The still frame of a robot's vacuum gripper consists of two 10 mm plates held apart. Four of these parts hold them, at (±62, ±70) mm from the head's axis.

- Clear distance between the plates: 152 mm
- At each end an M8 screw comes through the plate and enters by 15 mm
- Between the posts a 62 mm spindle turns on the axis
- Valves stand outside them, from 81 mm off the axis in x, and up to 42 mm either side in y
- The frame carries valves and a hose bracket, not the sack; allow 100 N of hose pull in any direction
- Hirers add their own sensors and must be able to fix them at any height without drilling
- Dusty air, frequent wiping

1,600 a year.

Fixing a sensor at any height without a drill means a slot along the whole length, so I start from stock that already has it: 40 x 40 mm aluminium profile with a slot for M8 nuts on each side. Hose pull of 100 N on four such posts is nothing to them.

The profile also saves work at 1,600 a year. Its middle has a 6.8 mm hole, the core size for M8, so each end only needs tapping, 20 mm deep for screws that enter by 15. There is nothing to drill.

Length is what matters. All four have to be alike or the plates will not sit flat, so after sawing both ends are faced to 152 mm. Anodising lets them stand wiping, but no cloth gets into the slots: they are 12 mm deep, wider inside than at the mouth, and the plates shut their ends. Left open they fill with dust, so each post gets four clip-in cover strips for an 8 mm slot, 152 mm long, before it is fitted. Hirers cut a strip back only as far as a sensor's foot covers the slot, and use nuts that swing in from the front.

CAD program (build123d, mm):

```python
"""Head post, drawn about its own axis, not the head's. Its ends lie against the plates at z = 0 and z = 152."""

from functools import cache
from typing import NamedTuple
from build123d import *

LEAD = 0.8  # lead-in chamfer of seats
PITCH = {3: 0.5, 4: 0.7, 5: 0.8, 6: 1, 8: 1.25, 10: 1.5, 12: 1.75, 20: 2.5}
DOWN = (Align.CENTER, Align.CENTER, Align.MAX)
MIDDLE = ((0, 0),)


def lift(on, dz):
    return on * Pos(0, 0, dz)


def flip(on):
    return on * Rot(180, 0, 0)


def spots(on, at):
    return [on * Pos(x, y, 0) for x, y in at]


class Cut(NamedTuple):
    """A machined feature. It starts at the finished face `on`, reaches `depth` into the piece and clears `over` above it."""
    kind: str
    on: Location
    at: tuple
    d: float
    depth: float = 0
    over: float = 0
    rough: float = 0  # the cast or drilled hole that is there before
    through: bool = False
    width: float = 0
    pitch: float = 0


def tapped(on, at, m, depth, through=False, pitch=0):
    return Cut("tap", on, at, m, depth, through=through, pitch=pitch or PITCH[m])


def machine(cuts):
    """Takes the features out of the piece that is being built."""
    for cut in cuts:
        if cut.kind == "back":
            turned(rim(cut.d, cut.rough, 0, cut.over + 0.5), cut.on, Mode.SUBTRACT)
            continue
        over = cut.over + 0.5 if cut.over else 0.5 * (cut.kind != "face")
        depth = cut.depth + 0.5 * cut.through
        with Locations(*spots(lift(cut.on, over), cut.at)):
            if cut.kind == "flat":
                Box(cut.d, cut.width, over, align=DOWN, mode=Mode.SUBTRACT)
            else:
                Cylinder(cut.d / 2, over + depth, align=DOWN, mode=Mode.SUBTRACT)
        if cut.kind == "ream" and not cut.through:  # the pilot drill's run-out
            r = cut.d / 2 - 0.05
            for hole in spots(lift(cut.on, -cut.depth), cut.at):
                turned([(0, 0), (r, 0), (r, -0.6), (0, -0.6 - 0.6 * r)], hole, Mode.SUBTRACT)
        if cut.kind == "bore":
            with Locations(*spots(cut.on, cut.at)):
                Cone(cut.d / 2 - LEAD, cut.d / 2 + LEAD, 2 * LEAD, align=DOWN, mode=Mode.SUBTRACT)


def turned(profile, on=Location(), mode=Mode.ADD):
    """Revolves a closed (radius, z) profile about the frame's z."""
    with BuildPart(mode=Mode.PRIVATE) as round_body:
        with BuildSketch(Plane.XZ):
            with BuildLine():
                Polyline(*profile, close=True)
            make_face()
        revolve(axis=Axis.Z)
    with Locations(on):
        add(round_body.part, mode=mode)


def outline(points, r=0):
    """A sketch of one polygon with rounded corners."""
    with BuildSketch(mode=Mode.PRIVATE) as sketch:
        with BuildLine():
            Polyline(*points, close=True)
        make_face()
        if r:
            fillet(sketch.vertices(), r)
    return sketch.sketch


def rim(outer, inner, z0, z1, edge=0):
    """The profile of a plain ring, or of a disc if inner is 0."""
    r, i, e = outer / 2, inner / 2, edge
    return [(i, z0), (r - e, z0), (r, z0 + e), (r, z1 - e), (r - e, z1), (i, z1)] if e else [(i, z0), (r, z0), (r, z1), (i, z1)]


def rectangle(x0, x1, y0, y1):
    return ((x0, y0), (x1, y0), (x1, y1), (x0, y1))


POST_LENGTH = 152
POST_SIDE, POST_CORE, POST_CORNER = 40, 6.8, 3
# The slots take M8 nuts; clip-in strips, which are not drawn, cover their mouths
POST_SLOT = ((21, -4.1), (16, -4.1), (16, -9.5), (13, -9.5), (7.8, -4.3), (7.8, 4.3), (13, 9.5), (16, 9.5), (16, 4.1), (21, 4.1))
POST_VOID = rectangle(12, 17.6, 12, 17.6)
POST_CUTS = [tapped(on, MIDDLE, 8, 20) for on in (flip(Location()), Pos(0, 0, POST_LENGTH))]


def post_section():
    with BuildSketch(mode=Mode.PRIVATE) as profile:
        RectangleRounded(POST_SIDE, POST_SIDE, POST_CORNER)
        Circle(POST_CORE / 2, mode=Mode.SUBTRACT)
        with PolarLocations(0, 4):
            add(outline(POST_SLOT, 0.6), mode=Mode.SUBTRACT)
            add(outline(POST_VOID, 1), mode=Mode.SUBTRACT)
    return profile.sketch


@cache
def make_head_post():
    with BuildPart() as post:
        extrude(post_section(), POST_LENGTH)
        machine(POST_CUTS)
    return post.part


result = make_head_post()
```
